Where a 24 kV cable enters a moulded elbow, this piece continues the elbow's earthed skin onto the cable and spreads the field where the cable's own screen stops. Distances run down the cable from the bushing axis: the elbow's leg is bored 52 mm across down to 91 mm and ends in a 53 mm recess from 93 to 101 mm; the cable's screen, 22 to 25 mm across, stops at 167 mm, and above it the insulation measures 20.5 to 23.5 mm. An 18.5 mm lug has to pass through, insulating rubber is later injected against the inside, and an M3 screw at 111 mm, 30 mm towards the bushing, clamps the piece to a 4 mm earthing leaf on the leg. It must hold 125 kV impulse, keep water out and end within 215 mm.

The piece has to conduct, grip a range of cables and bond to injected rubber, which points to conductive EPDM, injection-moulded.

The ramp from the leg's 52 mm bore to a 19.5 mm bore takes 66 mm at about 14°, all but its start in this piece, and meets the cable on a 20 mm radius so that the field finds no corner there. A gentler 8° would need 116 mm and move the end from 192 to 242 mm, past the 215 mm limit. The bore is 1 mm under the smallest cable insulation and 1 mm over the lug. Below 167 mm it opens to 21 mm, which grips the smallest cable screen by 1 mm over a length of 22 mm. The mouth is rounded out to 24 mm to start the cable.

At the top, a 54 mm spigot sits 1 mm tight in the recess, its bevelled tip behind the leg's lip. A 4 mm ear lies on the leg's leaf, so one screw earths both. The mould's cores meet beyond the stress cone, away from the strongest field.

CAD program (OpenSCAD, mm):

```openscad
// Entrance cone.

$fn = 96;

RIM_BLEND = 0.6;
EDGE_BLEND = 1;
CORNER_BLEND = 2;
FLARE_BLEND = 15;
RING_Y = -101;
RELIEF = 0.6;
LEG_BORE_R = 26;
CONE_R = 27;
THROAT_Y = -155;
THROAT_R = 14.2;
ENTRANCE_Y = -192;
ENTRANCE_R = 13.8;
// tight spigot, its tip tucked behind a lip of the leg
LAP_Y = -93;
LAP_GRIP = 0.5;
LAP_BLEND = 0.3;
SEAM_Y = -94.5;
SEAM_R = 25.5;
LAP_R = CONE_R - LAP_GRIP;
CABLE_BORE_R = 9.75;
// grips a cable screen of 22 to 25
SEAL_R = 10.5;
MOUTH_BLEND = 1.5;
// stress cone; the cable's screen ends at the collar
RUN_IN_Y = -91;
RUN_OUT_Y = -157;
RUN_BLEND = 20;
COLLAR_Y = -167;
STAMP_Y = -130;
STAMP_R = 13;
STAMP_RING_R = 7.4;
STAMP_DISC_R = 6.6;
EAR_X = -30;
EAR_Y = -111;
EAR_R = 7;
EAR_T = 8;
EAR_HOLE_D = 3.2;
EAR_ROOT_Y = -101.5;
EAR_SLOPE_Y = -107;
EAR_BLEND = 6.5;
LEAD_IN = 1.3;
eps = 0.01;

function xy(p) = [p[0], p[1]];
function unit(v) = v / norm(v);

// The arc that rounds corner p between its neighbours a and b.
function corner_arc(a, p, b, r) =
    let (u = unit(a - p),
         v = unit(b - p),
         half = acos(u * v) / 2,
         centre = p + unit(u + v) * r / sin(half),
         first = p + u * r / tan(half) - centre,
         start = atan2(first[1], first[0]),
         sweep = sign(cross(v, u)) * (180 - 2 * half),
         steps = max(3, ceil(abs(sweep) * $fn / 360)))
    [for (k = [0 : steps])
        let (t = start + sweep * k / steps)
        centre + r * [cos(t), sin(t)]];

// A face through corners [x, y] or rounded corners [x, y, radius].
module outline(points) {
    n = len(points);
    polygon([for (i = [0 : n - 1])
        each len(points[i]) == 3
            ? corner_arc(xy(points[(i + n - 1) % n]), xy(points[i]),
                         xy(points[(i + 1) % n]), points[i][2])
            : [points[i]]]);
}

// A half section revolved about the cable's axis, y.
module on_cable_axis() {
    rotate([-90, 0, 0]) rotate_extrude() children();
}

// The stress cone leaves both the leg's bore and the cable on a tangent.
module cable_room() {
    on_cable_axis() {
        outline([[0, 0], [LEG_BORE_R, 0], [LEG_BORE_R, RUN_IN_Y, RUN_BLEND],
                 [CABLE_BORE_R, RUN_OUT_Y, RUN_BLEND], [CABLE_BORE_R, COLLAR_Y],
                 [SEAL_R, COLLAR_Y - LEAD_IN], [SEAL_R, ENTRANCE_Y - 1], [0, ENTRANCE_Y - 1]]);
        // rounded mouth
        difference() {
            translate([0, ENTRANCE_Y - 1])
                square([SEAL_R + MOUTH_BLEND, MOUTH_BLEND + 1]);
            translate([SEAL_R + MOUTH_BLEND, ENTRANCE_Y + MOUTH_BLEND])
                circle(MOUTH_BLEND);
        }
    }
}

// The spigot's tip. The leg's lip points with the insulation's flow and leaves the inside flush.
function lap() = [[0, SEAM_Y], [SEAM_R, SEAM_Y], [LAP_R, LAP_Y, LAP_BLEND]];

module ear_outline() {
    outline([[-THROAT_R, EAR_ROOT_Y], [1 - CONE_R, EAR_ROOT_Y, CORNER_BLEND],
             [EAR_X - EAR_R, EAR_SLOPE_Y, EAR_BLEND],
             [EAR_X - EAR_R, EAR_Y - EAR_R, EAR_BLEND], [-THROAT_R, EAR_Y - EAR_R]]);
}

module ear() {
    difference() {
        // rounded edges, as a hull of ever thicker and smaller plates
        hull()
            for (a = [0 : 11.25 : 90])
                linear_extrude(height = EAR_T - 2 * EDGE_BLEND * (1 - sin(a)), center = true)
                    offset(delta = -EDGE_BLEND * (1 - cos(a)))
                        ear_outline();
        translate([EAR_X, EAR_Y, 0])
            cylinder(h = EAR_T + 2, d = EAR_HOLE_D, center = true);
    }
}

// The ear's lower leaf is part of the outer screen and the rest part of the cone, so that the screw earths both.
module leaf_room() {
    translate([-CONE_R - 2 * EAR_R, EAR_Y - 2 * EAR_R, -EAR_T])
        cube([2 * EAR_R, 4 * EAR_R, EAR_T]);
}

module stamp() {
    intersection() {
        linear_extrude(height = CONE_R)
            translate([0, STAMP_Y]) {
                difference() {
                    circle(STAMP_R);
                    circle(STAMP_RING_R);
                }
                circle(STAMP_DISC_R);
            }
        on_cable_axis()
            outline([[0, RING_Y], [CONE_R + RELIEF, RING_Y],
                     [THROAT_R + RELIEF, THROAT_Y], [0, THROAT_Y]]);
    }
}

module cone_outside() {
    on_cable_axis()
        outline(concat(lap(), [
            [CONE_R, SEAM_Y - LEAD_IN], [CONE_R, RING_Y],
            [THROAT_R, THROAT_Y, FLARE_BLEND], [ENTRANCE_R, ENTRANCE_Y, RIM_BLEND],
            [0, ENTRANCE_Y]]));
    stamp();
    difference() {
        ear();
        leaf_room();
    }
}

difference() {
    cone_outside();
    cable_room();
}
```
